Last gear in the wheel drive of a floor robot; two robot wheels, so 120,000 a year.

It is driven by a nylon pinion with 12 teeth, module 0.6, 20°, profile shift +0.3, at 18 mm centres, and must reduce 4:1. All heights are from the outer face of the gearbox's back wall:

- pinion teeth from 2.25 to 8.25 mm
- axle shoulder at 2.25 mm; above it a smooth steel tip, 5 mm across, to 7.95 mm
- another wheel passes over the gear at 8.25 mm
- the case leaves a radius of 15.4 mm

The axle turns at 82 rpm in both directions, with 0.15 N m lasting and 0.45 N m when the wheel climbs or stalls. It is greased once, for life. The gear has to carry this torque to the axle without a key.

4:1 from 12 teeth gives 48, and 18 mm centres match module 0.6 when the gear's profile shift is -0.3 against the pinion's +0.3. The tip radius is then 14.8 mm, inside the 15.4 mm available.

At peak the teeth carry 0.45 / 0.0144 = 31 N over a 5.5 mm face. With a form factor near 0.3 that is about 31 MPa, which acetal takes, and it runs well against nylon. Injection moulding gives finished teeth. They are thinned by 0.06 mm for backlash.

A solid disc would shrink unevenly and pull the teeth out of round. Recesses 1.6 mm deep on both faces leave a 2.3 mm web, a rim of about 2 mm under the teeth and a 2.5 mm hub wall, all close to one thickness.

The bore is 4.96 mm, a press fit on the tip. On a smooth tip this fit does not carry the peak torque for life. New, its 0.04 mm of interference presses at about 11 MPa, which at a friction of 0.2 holds 0.2 x 11 x (π x 5² / 2) x 5.5 = 475 N mm, or 0.48 N m. Acetal creeps, and once half the pressure is gone, 0.24 N m is left against 0.45 N m. So the axle's designer is asked for a straight knurl on the tip, from 2.5 to 7.5 mm, with 32 crests and 5.2 mm over them. The crests bite 0.12 mm deep into this bore and carry the torque on their flanks: 0.45 / 0.00254 = 177 N over 32 x 0.12 x 5 = 19 mm², or about 9 MPa, which acetal takes. Until the tip has this knurl, the need to carry 0.45 N m for life is not met. Whether the knurled fit holds 0.45 N m for life is to be tested. The gear sits on the shoulder and ends at 7.75 mm, 0.5 mm below the passing wheel.

CAD program (build123d, mm):

```python
"""Final gear."""

import math
from build123d import *

DRAFT = 0.6
TIGHT = 0.02
SIDES = (1, -1)
CUT = Mode.SUBTRACT


def polar(r, angle, about=(0, 0)):
    return about[0] + r * math.cos(math.radians(angle)), about[1] + r * math.sin(math.radians(angle))


COARSE = 0.6
SHIFT = 0.3
BACKLASH = 0.12
FINAL_TEETH = 48
GEAR_LOW = 2.25
GEAR_MID = 7.75
BOX_W = 14.5
AXLE_TIP = 5


def disc(r, *spots):
    with BuildSketch() as sketch:
        with Locations(*(spots or [(0, 0)])):
            Circle(r)
    return sketch.sketch


def tapered(sketch, z0, z1, draft=DRAFT, on=Plane.XY):
    """A sketch drawn out from z0 to z1 over a plane; it narrows toward z1 by the draft."""
    way, solids = (0, 0, math.copysign(1, z1 - z0)), []
    for face in sketch.faces():
        solid = extrude(Pos(0, 0, z0) * face, abs(z1 - z0), dir=way, mode=Mode.PRIVATE).solid()
        if draft:
            flanks = [f for f in solid.faces() if abs(f.normal_at().Z) < 0.5]
            solid = solid.draft(flanks, Plane((0, 0, z0), z_dir=way), draft)
        solids.append(on.location * solid)
    return Part(solids)


def prism(sketch, z0, z1, mode=Mode.ADD, draft=DRAFT, on=Plane.XY):
    add(tapered(sketch, z0, z1, draft, on), mode=mode)


def slab(sketch, z0, z1, mode=Mode.ADD, on=Plane.XY):
    prism(sketch, z0, z1, mode, 0, on)


def holes(d, spots, z0, z1, on=Plane.XY):
    slab(disc(d / 2, *spots), z0, z1, CUT, on)


def teeth(count, module, shift):
    """An involute spur gear, 20 degrees, with a tooth on +x."""
    alpha = math.radians(20)
    pitch = module * count / 2
    base, root, tip = pitch * math.cos(alpha), pitch + module * (shift - 1.25), pitch + module * (shift + 1)
    thick = module * (math.pi / 2 + 2 * shift * math.tan(alpha)) - BACKLASH / 2
    foot = max(base, root)

    def flank(r, hand, middle=0):
        angle = math.acos(base / max(r, base))
        return polar(r, middle + hand * math.degrees(thick / 2 / pitch + math.tan(alpha) - alpha - math.tan(angle) + angle))

    with BuildLine() as tooth:
        for hand in SIDES:
            ThreePointArc(*(flank(r, hand) for r in (foot, (foot + tip) / 2, tip)))
            if root < foot - 0.05:
                Line(flank(root, hand), flank(foot, hand))
        floor = root if root < foot - 0.05 else foot
        Line(flank(tip, -1), flank(tip, 1))
        Line(flank(floor, 1), flank(floor, -1, 360 / count))
    with BuildSketch() as sketch:
        make_face([swung(360 * k / count) * edge for k in range(count) for edge in tooth.edges()])
    return sketch.sketch


def swung(angle):
    return Rot(0, 0, angle)


with BuildPart() as gear:
    slab(teeth(FINAL_TEETH, COARSE, -SHIFT), GEAR_LOW, GEAR_MID)
    for face, web in ((GEAR_LOW, GEAR_LOW + 1.6), (GEAR_MID, GEAR_MID - 1.6)):
        slab(disc(11.4) - disc(5), face, web, CUT)
    holes(AXLE_TIP - 2 * TIGHT, [(0, 0)], 0, BOX_W)    # needs a knurl on the axle's tip, 5.2 over its crests, to bite into this bore

result = gear.part
```
